The rear half of a toy robot's right arm closes over the front half, holds the hand and carries every screw head, so the front stays clean. From the shoulder face on the shoulder axis, with x outward and y away from the hand, the front half has 5.4 mm bosses for 2.6 x 8 screws at (17, -4) and (30, -36), ending 2.5 and 0.5 mm short of the split, and 1.9 mm holes, 4 deep, at (9, 15), (17.8, -24.6), (9.1, -41.2), (28.5, -52.4) and (45.9, -21.2); the hand's neck, 18.4 wide and 8.8 high in this half between flanges 1.8 mm apart, enters at (14.8, -54.9), turned 30 degrees inward, and the two 0.9 mm leads of the hand's lamp run on through the shoulder. The body has a 12.3 mm bore in a 4.1 mm wall and a stop face 3.56 mm from the axis, at 66 degrees to the split when the arm is fully back; expect 90 N outward on the hand or 50 N against that stop, and 100,000 arms a year.

Screws from behind need deep access, so two wells 5.6 mm wide run in from the outside, each with a 1.6 mm floor under the screw's head. The well walls cross the split and end in chamfered sockets 1.2 mm deep, which catch the other half's bosses and locate them before the screw bites.

Five pointed pins, 1.8 mm thick and 3 long, keep the thin edges in line between the screws. One sits in the crook of the elbow.

At the shoulder I form half of a 12 mm spigot with a flange of 8 mm radius, on a 3 mm end wall that takes the outward pull; over most of the rest 1.4 mm is enough. The stop lug is cut at 66 degrees to the split, so its face meets the body's flat and not on an edge. The part is ABS, moulded in one straight pull, since spigot bore and wrist are open at the split.

CAD program (CadQuery, mm):

```python
"""Right arm bottom: the arm's rear half, below the split at z = 0. Outward is -x here, and y points away from the hand."""

import cadquery as cq
from math import atan2, ceil, cos, dist, hypot, pi, radians, sin, tan

WALL = 1.5
ARM_WALL = 1.4
DRAFT, PIN_DRAFT, RIB_DRAFT = 1.5, 0.8, 0.6
SHUT_OFF = 5  # the lean of a core's end where it shuts on the cavity
BEYOND = 62  # a depth outside every shell
ARM_SWING = 36  # ahead of hanging straight down
ROOT_R, JOINT_GAP = 13, 0.3
UPPER_ARM = (((4.6, -17.5, 14.6, 14, 2.2), (9, -16.4, 20.6, 14.3, 2.2), (17, -12, 26.4, 14, 2.2), (27, -4.6, 29, 12.8, 2.2), (35, 5, 28.5, 10, 2.2),
              (39.5, 13, 25, 5, 2.2)),)
PAULDRON = ((-26, 1), (6, 1), (17.6, 14.6), (12.4, 22.2), (12.2, 34, 3), (17, 45), (-26, 45))
PAULDRON_UNDER = ((-26, 1), (16, 1), (21, 10.5), *PAULDRON[3:])
UNDER_DEEPER = 1.12, 1.17  # the lower half of the upper arm and of the forearm
PAULDRON_PLATE = ((-24, 10.8), (2, 8.9), (8.4, 16.4), (5.9, 23.6), (7.5, 32), (3, 42), (-24, 20))
PAULDRON_RISE = 1.8
FIN, FIN_HALF = ((7.6, 14), (28, 2), (30.8, 8), (23.8, 20.8, 6), (15, 29)), 2
WRIST_AT, WRIST_TURN = (14.8, -54.9), -30
FOREARM = (((0, -13, 12.6, 12.3, 2.1), (4.4, -13.5, 12.7, 12.6, 2.1)),
           ((5, -13.9, 13.1, 13, 2.1), (17.5, -15.8, 13.2, 13.2, 2.1), (27.5, -14.3, 12.8, 12.6, 2.1), (35.5, -9.2, 13.6, 11.2, 2.1), (42.5, -3.2, 13.7, 9, 2.1),
            (47.2, 0, 12.2, 6.7, 2.1), (50.2, 2.6, 9.6, 3.9, 2.1), (51.1, 4.8, 7.4, 1.2, 2.1)))
ELBOW_GUARD = ((-20, 23), (-7, 22.4, 4), (1, 26.8, 4), (8.4, 34, 4), (20, 28), (20, 58), (-20, 58))
FOREARM_RIB, RIB_START, RIB_PITCH, RIB_COUNT = ((9.4, 2.2, 0.8), (17, -2.6), (17, 0.4), (9.4, 5.2, 0.8)), 8, 4, 5
CUFF_HALF = 9.2
CUFF_HIGH = 8.8
CLEAR = 2.9
BOSS = 5.4
WELL = 5.6
SOCKET_DEEP, WELL_FLOOR, WELL_WALL = 1.2, 1.6, 1.3
ARM_SCREWS = ((17, -4, 2.5), (30, -36, 0.5))
SEAM_PIN = 1.8
SEAM_PIN_LENGTH = 3
UPPER_ARM_PINS, FOREARM_PINS = ((9, 15), (17.8, -24.6)), ((-11.8, 9), (10.6, 9), (10.1, 44.8))  # the second stiffens the crook of the elbow
END_PLAY = 0.08
SPIGOT_R, SPIGOT_BORE, SPIGOT_FLANGE, SPIGOT_FLANGE_THICK, CHEEK, ARM_RANGE = 6, 2.5, 8, 4.2, 4.1, 60
ROOT_WALL = 3  # the arm's end wall, which carries the spigot when the arm is pulled outward
SHOULDER_LUG = 13.5
STOP_AT = 3.5
WRIST = cq.Location((*WRIST_AT, 0), (0, 0, 1), WRIST_TURN)
ALONG_X = cq.Location((0, 0, 0), (0, 0, 1), -90)


def deepened(runs, factor):
    """The same rows with other depths."""
    return tuple(tuple((*row[:3], factor * row[3], row[4]) for row in run) for run in runs)


def eased(run):
    """Rows at even steps on a curve that passes through the given ones and never overshoots them."""
    if len(run) == 2:
        return list(run)
    spans = list(zip(run, run[1:]))
    steps = [hypot(b[0] - a[0], max(abs(v - u) for u, v in zip(a[1:4], b[1:4]))) for a, b in spans]
    rates = [[(v - u) / h for u, v in zip(a, b)] for (a, b), h in zip(spans, steps)]
    slopes = [rates[0], *([2 * p * q / (p + q) if p * q > 0 else 0 for p, q in zip(a, b)] for a, b in zip(rates, rates[1:])), rates[-1]]
    rows, count = [], max(round(sum(steps) / 4), 6)
    for i in range(count + 1):
        s, k = i * sum(steps) / count, 0
        while k < len(steps) - 1 and s > steps[k]:
            s, k = s - steps[k], k + 1
        t, h = s / steps[k], steps[k]
        rows.append(tuple((1 + 2 * t) * (1 - t) ** 2 * a + t * (1 - t) ** 2 * h * p + t * t * (3 - 2 * t) * b + t * t * (t - 1) * h * q
                          for a, b, p, q in zip(run[k], run[k + 1], slopes[k], slopes[k + 1])))
    return rows


def laid(runs, grow):
    """The runs of rows of a body whose whole surface is moved out by grow."""
    runs = [eased(run) for run in runs]
    chain = [row for run in runs for row in run]
    leans = [pi / 2, *(atan2(b[3] - a[3], b[0] - a[0]) for a, b in zip(chain, chain[1:])), -pi / 2]
    shifts = [-grow * (sin(a) + sin(b)) / (1 + cos(a - b)) for a, b in zip(leans, leans[1:])]
    shifts[0], shifts[-1] = -grow, grow
    moved = []
    for run in runs:
        rows = []
        for k, row in enumerate(run):
            a, b, shift = run[max(k - 1, 0)], run[min(k + 1, len(run) - 1)], shifts.pop(0)
            rates = [(v - u) / (b[0] - a[0]) for u, v in zip(a[1:4], b[1:4])]
            rows.append((row[0] + shift, *(v + shift * r + way * grow * hypot(1, r) for v, r, way in zip(row[1:4], rates, (-1, 1, 1))), row[4]))
        moved.append([r for r in rows if r[2] - r[1] > 1 and r[3] > 0.5 and (r in (rows[0], rows[-1]) or rows[0][0] < r[0] < rows[-1][0])])
    return moved


def arch(y, x0, x1, high, full, lean):
    """A section over the seam, drafted at its feet. full: 2 is half an ellipse, 4 nearly square."""
    k, mid = (8 * 2 ** (-1 / full) - 4) / 3, (x0 + x1) / 2
    half, slope = (x1 - x0) / 2, k * high * tan(radians(DRAFT))
    poles = [(-half, 0), (slope - half, k * high), (-k * half, high), (k * half, high), (half - slope, k * high), (half, 0)]
    p = [cq.Vector(mid + x, y + lean * z, z) for x, z in poles]
    return cq.Edge.makeSpline(
        [p[0], (p[2] + p[3]) * 0.5, p[5]],
        tangents=[(p[1] - p[0]) * 3, (p[3] - p[2]) * 1.5, (p[5] - p[4]) * 3],
        parameters=[0, 1, 2],
        scale=False,
    )


def skin(edges):
    """The open surface through a row of edges, ruled if there are only two."""
    if len(edges) == 2:
        return cq.Face.makeRuledSurface(*edges)
    loft = cq.Solid.makeLoft([cq.Wire.assembleEdges([edge]) for edge in edges])
    return next(side for side in loft.Faces() if side.geomType() != "PLANE")


def face(edges):
    return cq.Face.makeFromWires(cq.Wire.assembleEdges(edges))


def hull(runs, grow=0.0):
    """Half a body, lofted along y through its rows and standing on the seam. Both ends have draft."""
    runs = laid(runs, grow)
    low, top = runs[0][0][0], runs[-1][-1][0]
    arches = [[arch(*row, tan(radians(0.7)) * (low + top - 2 * row[0]) / (top - low)) for row in run] for run in runs]
    steps = [[a[-1], b[0]] for a, b in zip(arches, arches[1:])]
    skins = [skin(run) for run in arches + steps]
    ends = [arches[0][0], arches[-1][-1]]
    feet = [cq.Edge.makeLine(end.startPoint(), end.endPoint()) for end in ends]
    rim = [edge for side in skins for edge in side.Edges() if abs(edge.positionAt(0.5).z) < 1e-4]
    return cq.Solid.makeSolid(cq.Shell.makeShell([*skins, *(face(pair) for pair in zip(ends, feet)), face(rim + feet)]))


def row_at(runs, grow, y):
    """That body's row at y."""
    rows = [row for run in laid(runs, grow) for row in run]
    y = min(max(y, rows[0][0]), rows[-1][0])
    a, b = next(pair for pair in zip(rows, rows[1:]) if pair[1][0] >= y)
    return [u + (v - u) * (y - a[0]) / (b[0] - a[0]) for u, v in zip(a, b)]


def depth(runs, grow, x, y):
    """How far that body's surface stands over the seam at x, y; beside the body it falls below the seam."""
    _, x0, x1, high, full = row_at(runs, grow, y)
    left = 1 - abs((2 * x - x0 - x1) / (x1 - x0)) ** full
    return high * left ** (1 / full) if left > 0 else -4


def whole(outline):
    """The corners of an outline, anticlockwise, each with its size."""
    return [(*corner, 1.2)[:3] for corner in outline]


def inset(outline, by):
    """The outline moved inward."""
    corners, moved = whole(outline), []
    for a, b, c in zip(corners[-1:] + corners, corners, corners[1:] + corners[:1]):
        p, q = atan2(b[1] - a[1], b[0] - a[0]), atan2(c[1] - b[1], c[0] - b[0])
        mitre = by / (1 + cos(p - q))
        moved.append((b[0] - mitre * (sin(p) + sin(q)), b[1] + mitre * (cos(p) + cos(q)), max(b[2] - by * sin(q - p), 0.3)))
    return moved


def ring(outline, by, z):
    """The outline's sides and round corners, moved inward, at a height z or z(x, y)."""
    drawn, corners, curves = whole(outline), inset(outline, by), []
    height = z if callable(z) else lambda x, y: z
    between = lambda a, b, t: (a[0] + (b[0] - a[0]) * t, a[1] + (b[1] - a[1]) * t)
    lifted = lambda point: cq.Vector(*point, height(*point))
    share = lambda a, b: min(a[2] / dist(a[:2], b[:2]), 0.45)
    for k, (a, b, c) in enumerate(zip(corners, corners[1:] + corners, corners[2:] + corners)):
        first, last = share(a, b), 1 - share(b, a)
        count = ceil(dist(drawn[k][:2], drawn[(k + 1) % len(drawn)][:2]) / 24)
        for i in range(count):
            p, q, r, s = (lifted(between(a, b, first + (last - first) * (i + j / 3) / count)) for j in range(4))
            curves.append([p, (q * 18 - p * 5 - r * 9 + s * 2) * (1 / 6), (r * 18 - s * 5 - q * 9 + p * 2) * (1 / 6), s])
        curves.append([s, lifted(b[:2]), lifted(between(b, c, share(b, c)))])
    return [cq.Edge.makeBezier(poles) for poles in curves]


def stack(outline, *levels):
    """A solid ruled through rings of (inset, height); the first and the last ring are flat."""
    rings = [ring(outline, *level) for level in levels]
    walls = [cq.Face.makeRuledSurface(a, b) for pair in zip(rings, rings[1:]) for a, b in zip(*pair)]
    return cq.Solid.makeSolid(cq.Shell.makeShell([*walls, face(rings[0]), face(rings[-1])]))


def stencil(outline, runs, low, high, bevel=0.9, by=0.0):
    """The outline carried through a body along the pull, bevelled between its surfaces low and high."""
    top = max(row[3] for run in runs for row in run) + high + 8
    under = lambda x, y: depth(runs, low - 0.3, x, y) - 0.7
    over = lambda x, y: depth(runs, high + 0.3, x, y) + 0.7
    return stack(outline, (by - 0.15, -14), (by, under), (by + bevel, over), (by + bevel + 0.4, top))


def plated(runs, low, *layers):
    """A body's surface low with plates on it that follow it: layers of (rise, bevel, outlines), the lowest first."""
    body = hull(runs, low)
    for high, bevel, outlines in layers:
        plates = [stencil(outline, runs, low, high, bevel, -0.25 * bevel) for outline in outlines]
        body = body.fuse(*plates).clean().intersect(hull(runs, high)).clean()
        low = high
    return body


def barrel(*steps):
    """Half a turned body along y, from steps of (from, to, radius) whose end faces have draft."""
    part = cq.Workplane()
    for start, end, radius in steps:
        high = radius + 1
        lean = high * tan(radians(RIB_DRAFT))
        roll = cq.Workplane(cq.Plane((0, start - 1, 0), (0, 0, -1), (0, 1, 0))).circle(radius).extrude(end - start + 2)
        upper = (
            cq.Workplane("YZ")
            .polyline([(start, 0), (end, 0), (end - lean, high), (start + lean, high)])
            .close()
            .extrude(high, both=True)
        )
        part = part.union(roll.intersect(upper))
    return part.val()


def post(x, y, tip, root, d, lean=RIB_DRAFT):
    """A round post or hole, d across at its tip and wider toward its root."""
    at, way, high = cq.Vector(x, y, tip), cq.Vector(0, 0, 1 if root > tip else -1), abs(root - tip)
    if lean:
        return cq.Solid.makeCone(d / 2, d / 2 + high * tan(radians(lean)), high, at, way)
    return cq.Solid.makeCylinder(d / 2, high, at, way)


def pin(x, y, start, end, d):
    return post(x, y, start, end, d, 0)


def lead_in(x, y, z, d, size):
    """The chamfer at the mouth of a bore that runs up from z."""
    return cq.Solid.makeCone(d / 2 + size, d / 2 - 0.1, size + 0.1, cq.Vector(x, y, z))


def wells(screws):
    """A well takes each screw's head."""
    return [post(x, y, WELL_FLOOR - end, BEYOND, WELL) for x, y, end in screws]


def well_walls(screws, root):
    """The wells cross the seam, and a socket in the end of each locates the boss."""
    return [post(x, y, -end - SOCKET_DEEP, root, WELL + 2 * WELL_WALL) for x, y, end in screws]


def well_sockets(screws):
    socket = lambda x, y, end: pin(x, y, -end - SOCKET_DEEP, -end, BOSS + 0.25).fuse(lead_in(x, y, -end - SOCKET_DEEP, BOSS + 0.25, 0.5))
    return [socket(x, y, end).fuse(pin(x, y, -end, WELL_FLOOR - end, CLEAR)) for x, y, end in screws]


def seam_pins(places):
    """Each stands out over the seam, with a pointed end."""
    tip = lambda x, y: cq.Solid.makeCone(SEAM_PIN / 2 - 0.4, SEAM_PIN / 2, 0.8, cq.Vector(x, y, -SEAM_PIN_LENGTH))
    return [pin(x, y, 0.8 - SEAM_PIN_LENGTH, 0, SEAM_PIN).fuse(tip(x, y)) for x, y in places]


def seam_bosses(places):
    """Under each pin; they run along the wall until they meet it."""
    return [post(*at, 0, BEYOND, SEAM_PIN + 1.2, PIN_DRAFT) for at in places]


def cuff(start, end, more):
    """The fist's neck, a little square so that it can't turn in the wrist. Its end shuts on the cavity."""
    neck = hull((tuple((y, -CUFF_HALF - more, CUFF_HALF + more, CUFF_HIGH + more, 2.25) for y in (start, end)),))
    lean = tan(radians(SHUT_OFF))
    kept = (
        cq.Workplane("YZ")
        .polyline([(-1 - lean, -1), (20, -1), (20, 20), (-1 + 20 * lean, 20)])
        .close()
        .extrude(20, both=True)
    )
    return neck.intersect(kept.val())


ARM_PINS = [*UPPER_ARM_PINS, *((WRIST * cq.Location((*at, 0))).toTuple()[0][:2] for at in FOREARM_PINS)]


def shoulder_lug():
    """Half the lug on the spigot's flange. At the end of the swing its face lies flat on the shell's rib."""
    slant, flange = radians(90 - ARM_RANGE + ARM_SWING), -CHEEK - END_PLAY
    stop = lambda y: (y, (STOP_AT - y * sin(slant)) / cos(slant))
    sector = cq.Workplane("YZ").polyline([(-20, -1), (1, -1), stop(1), stop(-20)]).close().extrude(20, both=True)
    disc = barrel((flange - SPIGOT_FLANGE_THICK + 0.15, flange - 0.35, SHOULDER_LUG)).moved(ALONG_X)
    return disc.intersect(sector.val())


# Half the left arm, drawn above its seam: the mirror image of the lower half
ribs = tuple(tuple((x, y + RIB_START + k * RIB_PITCH, *size) for x, y, *size in FOREARM_RIB) for k in range(RIB_COUNT))
flange = -CHEEK - END_PLAY
arm, forearm = (deepened(runs, factor) for runs, factor in zip((UPPER_ARM, FOREARM), UNDER_DEEPER))

outside = (
    cq.Workplane(obj=plated(arm, 0, (PAULDRON_RISE, 1.4, (PAULDRON_UNDER,)), (PAULDRON_RISE + 0.6, 0.8, (PAULDRON_PLATE,))).moved(ALONG_X))
    .union(barrel((JOINT_GAP, 8, ROOT_R), (flange - 1, 1, SPIGOT_R), (flange - SPIGOT_FLANGE_THICK, flange, SPIGOT_FLANGE)).moved(ALONG_X))
    .union(shoulder_lug())
    .union(plated(forearm, 0, (1.2, 0.7, (*ribs, ELBOW_GUARD))).moved(WRIST))
    .union(stack(FIN, (0, 0), (0.1, FIN_HALF - 0.7), (0.8, FIN_HALF)))
)
for solid in [*well_walls(ARM_SCREWS, 0), *seam_pins(ARM_PINS)]:
    outside = outside.union(solid)
for well in wells(ARM_SCREWS):
    outside = outside.cut(well)

inside = (
    cq.Workplane(obj=plated(arm, -ARM_WALL, (PAULDRON_RISE - ARM_WALL, 1, (tuple(inset(PAULDRON, 2)),))).moved(ALONG_X))
    .union(barrel((JOINT_GAP + ROOT_WALL, 9, ROOT_R - 1.7), (flange - SPIGOT_FLANGE_THICK - 0.2, ROOT_WALL + WALL, SPIGOT_BORE)).moved(ALONG_X))
    .union(hull(forearm, -ARM_WALL).moved(WRIST))
    .union(cuff(-2, ARM_WALL + 0.6, 0.1).moved(WRIST))
)
for solid in [*seam_bosses(ARM_PINS), *well_walls(ARM_SCREWS, BEYOND)]:
    inside = inside.cut(solid)
for socket in well_sockets(ARM_SCREWS):
    inside = inside.union(socket)

# A moulding: what the cavity forms, less what the core forms, turned over to be the right arm's lower half
result = outside.cut(inside).rotate((0, 0, 0), (0, 1, 0), 180)
```
